Behind the scrubber two curved blades wipe the floor, and air sucks the water out from between them. This is the front one. It must let water in under it, all along its length, and still keep the air fast.

Datum: arc centre, angles from the middle, heights from the floor. It is clamped to the inner side of a steel wall of radius 773 mm, whose lower edge is 26 mm up. A plate above has its underside at 60 mm. Six M5 screws sit 44 mm up, at ±7, ±20 and ±34°, and press it on through a 2 mm steel strap that reaches from 28 to 59 mm up. End seals fill the channel at ±36°.

In use the beam sinks 3 mm, so the lip bends back. The air leaves through a 32 mm pipe in the middle. Concrete, grit and detergent wear it; the depot replaces it with a hex key. 300 a year, plus spares.

Natural rubber bears abrasion on concrete well and stays supple, so I use a 4 mm strip of it, 59 mm high. Held at the wall, it has 26 mm free to bend. It is laser cut from flat sheet and takes its curve when it is clamped to the wall, so spares need no mould.

Water comes in through notches in the lower edge. There are eleven, each 8 wide and 12 high, every 6° from −30 to +30°, or about 81 mm apart. As the lip bends, its free 26 mm lose 3 mm of height, and the notches about 2 of their 12 mm, so about 11 × 8 × 10 = 880 mm² stay open. The 32 mm pipe has 804 mm², so the air runs about nine tenths as fast through the notches as in the pipe. Much larger notches would slow it and leave water behind.

The strip ends at ±37.6°, just beyond the end seals. Six 5.5 mm holes match the wall's screws, and the top edge clears the plate by 1 mm.

CAD program (build123d, mm):

```python
"""Front blade, drawn curved, as it is clamped. The arc's centre is at x = 0, y = 445, the blade's middle lies toward -y, and z = 0 is the floor."""

import math
from build123d import *

Z = Vector(0, 0, 1)
SQUEEGEE_SPAN, ARC_Y, BLADE_R, BLADE_T, CHANNEL = 1024, 445, 816, 4, 37
BEAM_Z = 60
BEAM_WALL = 3
WALL_BOTTOM = 26
STRAP_T = 2
FRONT_WALL_R = BLADE_R - 2 * BEAM_WALL - CHANNEL
HALF_ARC = math.degrees(math.asin(SQUEEGEE_SPAN / 2 / (BLADE_R + BLADE_T)))


def steps(start, end, count):
    return [start + (end - start) * k / count for k in range(count + 1)]


def bores(holes):
    """Holes (place, diameter, depth) that go down each place's z."""
    return [place * Solid.make_cylinder(d / 2, depth + 2, Plane.XY.offset(-depth)) for place, d, depth in holes]


def axis_at(point, way, across=None):
    """A place whose z points along way."""
    return (Plane(point, z_dir=way) if across is None else Plane(point, x_dir=across, z_dir=way)).location


def on_arc(radius, angle):
    """A point of the squeegee's plan; the angle counts from its middle toward the right end."""
    return radius * math.sin(math.radians(angle)), ARC_Y - radius * math.cos(math.radians(angle))


def arc_band(inner, outer, start, end):
    with BuildSketch() as band:
        with BuildLine():
            rims = [ThreePointArc(*(on_arc(r, a) for a in (start, (start + end) / 2, end))) for r in (inner, outer)]
            for tip in (0, 1):
                Line(rims[0] @ tip, rims[1] @ tip)
        make_face()
    return band.sketch


def short_of(angle):
    """From end to end of the squeegee, less an angle at each."""
    return angle - HALF_ARC, HALF_ARC - angle


STRAP_Z, STRAP_HOLE, REAR_SCREWS, FRONT_SCREWS, LATCH_ANGLE = 44, 5.5, short_of(2.9), (-34, -20, -7, 7, 20, 34), 7.2 - HALF_ARC
STRAP_R, STRAP_SPAN = BLADE_R + BLADE_T, short_of(1.8)
ROLLED = {"rear wall": (BLADE_R - BEAM_WALL, BEAM_WALL, short_of(1.6), WALL_BOTTOM, BEAM_Z, REAR_SCREWS, ()),
          "rear blade": (BLADE_R, BLADE_T, short_of(0), 0, BEAM_Z - 1, REAR_SCREWS, ()),
          "rear strap": (STRAP_R, STRAP_T, (LATCH_ANGLE + 0.3, STRAP_SPAN[1]), WALL_BOTTOM + 2, BEAM_Z - 1, REAR_SCREWS[1:], ()),
          "latch strap": (STRAP_R, STRAP_T, (STRAP_SPAN[0], LATCH_ANGLE - 0.3), WALL_BOTTOM + 2, BEAM_Z - 1, REAR_SCREWS[:1], ()),
          "front wall": (FRONT_WALL_R, BEAM_WALL, short_of(1.6), WALL_BOTTOM, BEAM_Z, FRONT_SCREWS, ()),
          "front blade": (FRONT_WALL_R - BLADE_T, BLADE_T, short_of(1), 0, BEAM_Z - 1, FRONT_SCREWS, steps(-30, 30, 10)),
          "front strap": (FRONT_WALL_R - BLADE_T - STRAP_T, STRAP_T, STRAP_SPAN, WALL_BOTTOM + 2, BEAM_Z - 1, FRONT_SCREWS, ())}
NOTCH = (8, 12)  # lets the water into the channel


def radial(radius, angle, z=STRAP_Z, way=1):
    """A place on the squeegee whose z points to the rear, away from the arc's centre, or with way -1 toward it."""
    x, y = on_arc(radius, angle)
    outward = Vector(x, y - ARC_Y, 0).normalized() * way
    return axis_at((x, y, z), outward, Z.cross(outward))


name = "front blade"

radius, thickness, ends, bottom, top, holes, notches = ROLLED[name]
with BuildPart() as band:
    with BuildSketch(Plane.XY.offset(bottom)):
        add(arc_band(radius, radius + thickness, *ends))
    extrude(amount=top - bottom)
    add(bores([(radial(radius + thickness, a), STRAP_HOLE, thickness + 1) for a in holes]), mode=Mode.SUBTRACT)
    for a in notches:
        with Locations(radial(radius, a, bottom)):
            Box(NOTCH[0], 2 * NOTCH[1], 20, mode=Mode.SUBTRACT)

result = band.part
```
